- Keeps dust out of a ball guide by wiping the table that slides over it.
- Datum: ball height and centre line; thickness counts from the outer face of the guide's end cover.
- Table channel: sides at ±15, roof 4 above. Ball grooves run along both sides at ±14.75, fitting a 3 mm ball. At the root of each is a grease slot 0.6 wide, its floor 1.8 from the ball's centre.
- Carrier: a stainless plate 0.5 mm thick, ±13.5 wide, from 2.5 above to 5.2 below, lying on the cover.
- Screw heads, 4 mm in diameter, hold the plate at ±5.5, 2.7 below, and must bear on metal.
- At the end of travel the table covers only 2 mm beyond the cover.
- Grease and oil mist; 30 mm strokes at up to 500 mm/s. Drag must stay low, because it comes off the thrust.
- 4,000 a year.

Dust does harm where the balls roll, so that is where I let the rubber touch. Two round lobes of 1.7 mm radius sit in the table's grooves, 0.2 mm larger in radius than the ball. As drawn, they wipe the flanks that the balls roll on and stop 0.1 mm short of the grease slot's floor. The rest of the rim stops 0.2 mm short of the channel's sides and roof, which keeps the drag down.

NBR stands grease and oil mist. The rim is pressed and cured onto the stainless plate, which holds its shape and keeps it from shrinking. Only where the rubber goes, the plate is roughened and coated with a bonding agent first: NBR does not hold on bare stainless steel, and nothing of the rim hooks behind the metal.

It wraps the plate's top and side edges and laps 1.2 mm over its front. Total thickness is 1.3 mm, so 0.8 mm stands in front of the metal and the table still covers it at the end of travel. The rim is an arch, open at the bottom, and leaves the middle of the plate bare for the screw heads.

CAD program (build123d, mm):

```python
"""Scraper lip. A rubber rim moulded on the scraper plate; its two lobes wipe the table's raceways."""

from build123d import *

TABLE_H = 13
HEIGHT = 37
CHANNEL_W, CHANNEL_H, CHANNEL_R = 30, 6.5, 1
BALL_D, BALL_Y, BALL_Z = 3, 14.75, 26.5  # picked in grades of 0.001 to be 0.001 to 0.004 oversize: a preload of 46 N a contact at most
COVER_DOWN = 5.2
COVER_R = 0.6
COVER_SCREW_Y, COVER_SCREW_DOWN, COVER_HOLE = 5.5, 2.7, 2.2
SCRAPER_W, SCRAPER_UP, SCRAPER_T = 27, 2.5, 0.5
LIP_T, LIP_LAP, LIP_DOWN, LIP_GAP, LIP_PRESS = 1.3, 1.2, 4, 0.2, 0.2
TABLE_Z = HEIGHT - TABLE_H


def make_scraper_plate():
    """Origin, as for the lip: on the end cover's outer face, at ball height on the centre line; z points away from the cover and y up."""
    with BuildPart() as plate:
        with BuildSketch():
            with Locations((0, (SCRAPER_UP - COVER_DOWN) / 2)):
                RectangleRounded(SCRAPER_W, SCRAPER_UP + COVER_DOWN, COVER_R)
            with Locations(*[(s * COVER_SCREW_Y, -COVER_SCREW_DOWN) for s in (-1, 1)]):
                Circle(COVER_HOLE / 2, mode=Mode.SUBTRACT)
        extrude(amount=SCRAPER_T)
    return plate.part


top = TABLE_Z + CHANNEL_H - BALL_Z - LIP_GAP
with BuildPart() as lip:
    with BuildSketch():
        with Locations((0, (top - LIP_DOWN) / 2)):
            RectangleRounded(CHANNEL_W - 2 * LIP_GAP, top + LIP_DOWN, CHANNEL_R)
        with Locations((-BALL_Y, 0), (BALL_Y, 0)):
            Circle(BALL_D / 2 + LIP_PRESS)
        with Locations((0, SCRAPER_UP - LIP_LAP)):
            RectangleRounded(SCRAPER_W - 2 * LIP_LAP, 2 * COVER_DOWN, COVER_R, align=(Align.CENTER, Align.MAX), mode=Mode.SUBTRACT)
    extrude(amount=LIP_T)
    add(make_scraper_plate(), mode=Mode.SUBTRACT)

result = lip.part
```
